- Carries a spring's push to the rim of a 300 mm wafer, and is drawn back to release it. Five per robot, 1,000 a year.
- Datum: the wrist axis, distances forward, with the pusher at its foremost place. It moves back 10 mm from there.
- Two plastic walls guide it in 3.1 mm holes, at 44 to 50 mm and 89.9 to 95.9 mm.
- Between them a spring pushes forward on a loose 2 mm flag with a 3.1 mm hole. The rod must take that push at the flag's front face, at 81.4 mm: up to 3.4 N, and 2.6 N on a wafer.
- A yoke, its rear face at 27 mm, draws the rod back. If one rod jams, the cylinder's full force may act on it: 157 mm² x 0.5 MPa = 78 N.
- A plastic tip begins at 194.3 mm, with an M3 thread 7 mm deep.
- From 96 mm on, the rod runs in a channel 5 mm wide and high, on its centre.
- It is fitted from the front, through guides, flag and spring. Clean room, no oil.

Fitting from the front rules out a head behind the yoke or a shoulder at the flag, so this is a plain 3 mm rod, 176.3 mm long. Two grooves take snap-on clips once it is in place. One clip lies behind the yoke, the other in front of the flag, so the grooves' rear edges are 55 mm apart. Each is 0.7 mm wide for a 0.6 mm clip.

The grooves leave 2.3 mm diameter, or 4.2 mm². A jammed rod then sees 78/4.2 = 19 MPa, which is little for stainless steel.

Ahead of the front guide the rod stands free for about 106 mm, tip included. It would buckle only at some 170 N (π² x 193,000 x 3.98/(4 x 106²)), far above 2.6 N. Play in the guides lets its end stray by about 0.25 mm, and the channel leaves 1 mm.

The front end is threaded M3 for 7 mm, of which 6 mm enter the tip.

Ground 303 bar already has the sliding surface, and it cuts cleanly, so only the ends and grooves are turned. It is passivated, as it runs without oil.

The model, in CadQuery:

```python
"""Pusher rod. Its rear end lies on z = 0, which is 24 mm ahead of the wrist axis; z points forward."""

import cadquery as cq

WAFER_D = 300
WAFER_X = 352
GRIP_SHIFT = 0.3
GRIP_OVERRUN = 3
ROD_D = 3
ROD_TAIL = 24
ROD_THREAD = 6
TIP_L = 11
TIP_X = WAFER_X + GRIP_SHIFT - WAFER_D / 2 + GRIP_OVERRUN - TIP_L
CLIP_X, CLIP_T, CLIP_GROOVE, CLIP_GROOVE_W, YOKE_T = 82, 0.6, 2.3, 0.7, 4
CYLINDER_PLATE = 8
CYLINDER_X, CYLINDER_GAP = 41, 2  # its rods look to the rear, and push the yoke back to let go
YOKE_X = CYLINDER_X - CYLINDER_GAP - CYLINDER_PLATE - YOKE_T


def make_pin(d, length):
    return cq.Workplane("XY").circle(d / 2).extrude(length).edges("%CIRCLE").chamfer(d / 10)


def make_sleeve(outside, inside, length):
    return cq.Workplane("XY").circle(outside / 2).circle(inside / 2).extrude(length)


rod = make_pin(ROD_D, TIP_X + ROD_THREAD - ROD_TAIL)
for x in (YOKE_X, CLIP_X):
    groove = make_sleeve(2 * ROD_D, CLIP_GROOVE, CLIP_GROOVE_W)
    rod = rod.cut(groove.translate((0, 0, x - CLIP_T - ROD_TAIL)))

result = rod
```
